Twenty of these a year guide the rubber tracks round their rear ends. Take the wheel's axis and mid-plane as datum.

The track's inner face wraps it at a radius of 116. Two rows of guide lugs, 24 high, stand inward from that face; they lie between 15 and 30 mm from the mid-plane on either side. Between the rows the track has openings for the sprocket's teeth, 26 wide and 50 long. Round the wheel they follow every 66 mm of the inner face, which leaves bridges of 16 mm between them. Steel cords and links reinforce the track. The wheel turns on a fixed axle with 20 mm journals and shoulders at 10 mm either side. Each journal carries a sealed ball bearing 6304 (20 x 52 x 15) against its shoulder and, outside that, a lip seal 20 x 52 x 7. The yoke's cheeks begin 38 mm from the mid-plane.

The radial load reaches 12.7 kN when a stone is caught. In turns the lugs also push sideways. The wheel runs in mud and is hosed down.

The lugs leave a lane 30 mm wide, so the disc is 26, with 2 mm of room a side. Its rim is 232 across and bevelled to an 18 mm tread, which helps the lugs find their lane. The tread touches only the bridges between the track's openings. At 12.7 kN it presses on them with 12,700 / (232 x 18 x 16 / 66) = 12.5 MPa, which the track's steel links have to carry, not the rubber alone.

Lugs reach in to a radius of 92, so the hub stays far below that: 66 across, spreading to 90 where it meets the disc. It is 70 long, 3 mm clear of each cheek.

I turn it from a C45 disc. Each end has a 52 mm seat for bearing and seal, down to a 44 mm bore between them. A groove for a circlip, 55 across, lies outside each bearing. Side load then passes from wheel to circlip to bearing to the axle's shoulder. The hub still has 5.5 mm of wall at the groove.

The model, in FreeCAD:

```python
"""Idler."""

import FreeCAD as App
import Part
from FreeCAD import Vector

LEAD_IN = 0.5
BEARING_FIT = 0.01  # k5 in an inner ring, N7 round an outer ring
BEARINGS = {6001: (12, 28, 8), 6204: (20, 47, 14), 6205: (25, 52, 15), 6304: (20, 52, 15), 6805: (25, 37, 7), 6902: (15, 28, 7), 6305: (25, 62, 17), 6812: (60, 78, 10), 7014: (70, 110, 20)}
TRACK_INSIDE_R = 116
IDLER_HALF = 35
WHEEL_BEARING = 6304
WHEEL_SEAL = (20, 52, 7)
CIRCLIP_T, CIRCLIP_GROOVE = 2, (55, 2.15)  # DIN 472 for a bore of 52


def outer_seat(number):
    """Diameter and depth of a bearing's seat in its housing."""
    _, outside, width = BEARINGS[number]
    return outside - BEARING_FIT, width


def turned(start, outside, inside, edge=LEAD_IN):
    """A round piece about Z. Steps are (diameter, to z), or (from diameter, to diameter, to z) for a cone; square outer corners are chamfered."""
    def chain(steps):
        points, z = [], start
        for *d, end in steps:
            points += [(d[0] / 2, z), (d[-1] / 2, end)]
            z = end
        return points
    corners = chain(outside) + chain(inside)[::-1]
    corners = [Vector(p[0], 0, p[1]) for k, p in enumerate(corners) if p != corners[k - 1]]
    points = []
    for before, p, after in zip(corners[-1:] + corners, corners, corners[1:] + corners[:1]):
        a, b = p - before, after - p
        shortest = min(a.Length, b.Length)
        a.normalize()
        b.normalize()
        if b.cross(a).y > 0.9 and shortest > 2.5 * edge:
            points += [p - a * edge, p + b * edge]
        else:
            points.append(p)
    face = Part.Face(Part.makePolygon(points + points[:1]))
    return face.revolve(Vector(0, 0, 0), Vector(0, 0, 1), 360)


CIRCLIP_DEPTH = WHEEL_SEAL[2] + 1 + CIRCLIP_T
WHEEL_SEAT = CIRCLIP_DEPTH + BEARINGS[WHEEL_BEARING][2]


def wheel_bore(half):
    """At each end a bearing, a circlip and a lip seal; the rooms between them are packed with grease. Side loads go through a circlip and its bearing to the axle's shoulder."""
    outside = outer_seat(WHEEL_BEARING)[0]
    return [(outside, WHEEL_SEAT - half), (44, half - WHEEL_SEAT), (outside, half)]


rim = 2 * TRACK_INSIDE_R
part = turned(-IDLER_HALF, [(66, -20), (66, 90, -13), (rim - 8, rim, -9), (rim, 9), (rim, rim - 8, 13), (90, 66, 20), (66, IDLER_HALF)], wheel_bore(IDLER_HALF))
groove = Part.makeCylinder(CIRCLIP_GROOVE[0] / 2, CIRCLIP_GROOVE[1], Vector(0, 0, IDLER_HALF - CIRCLIP_DEPTH))
part = part.cut(groove).cut(groove.mirror(Vector(0, 0, 0), Vector(0, 0, 1)))

result = part
Part.show(result)
```
